This is the front skin of the narrow right column, on show and within reach of hands. Datum is its lower inner corner.

Behind it stand two 30 mm steel tubes, at 1.2 to 31.2 and 208 to 238 mm across, with 90 mm high cross tubes at the foot and from 1,908 to 1,998 up. The skin also hides the edges of a 2 mm side cover and a 2 mm roof that lie against those tubes. A 1.2 mm header skin butts on its inner edge over the top 93 mm and must end up flush.

A foot arm is bolted on through the skin by two M10 screws, 16.2 across and 65 and 135 up, into 16 mm steel bushes right behind. Its foot carries about 650 N. Our brake folds 1,250 mm. Twenty a year.

At 2,000 mm high the skin is too long for the brake, so it stays a flat sheet and the tubes behind it give the stiffness. DC01 welds to them, and 1.2 mm matches the header skin, so the joint can be ground flush before coating.

The outline is 240 x 2,000: 2 mm past the outer tube and 2 mm past the top one, which covers the edges of side cover and roof.

Two 11 mm holes pass the M10 screws. The bushes are 16 mm across, so a ring of skin is clamped between arm and bush and the foot's load doesn't bend the sheet.

It is laser-cut, and its outline is broken by 0.3 mm on both faces, because hands meet it.

The model, in CadQuery:

```python
"""Column front."""

import cadquery as cq

RIGHT_X = 1005
OPEN_U = 765
BASE_Z, TOP_Z = 100, 2100
TUBE_W = 30
SKIN = 1.2
EDGE_BREAK = 0.3  # on the cut edges that a hand meets
WALL_U = OPEN_U + SKIN
POST_U = WALL_U + TUBE_W / 2
ARM_BOLT_Z = (165, 235)
CLEAR = {3: 3.4, 4: 4.5, 5: 5.5, 6: 6.6, 8: 9, 10: 11, 16: 18}  # ISO 273 medium, but M16 has 0.5 more


def make_column_front():
    return (
        cq.Workplane("XY")
        .box(RIGHT_X - OPEN_U, TOP_Z - BASE_Z, SKIN, centered=(False, False, True))
        .faces("|Z")
        .edges()
        .chamfer(EDGE_BREAK)
        .faces(">Z")
        .workplane(origin=(0, 0, 0))
        .pushPoints([(POST_U - OPEN_U, z - BASE_Z) for z in ARM_BOLT_Z])
        .hole(CLEAR[10])
    )


result = make_column_front()
```
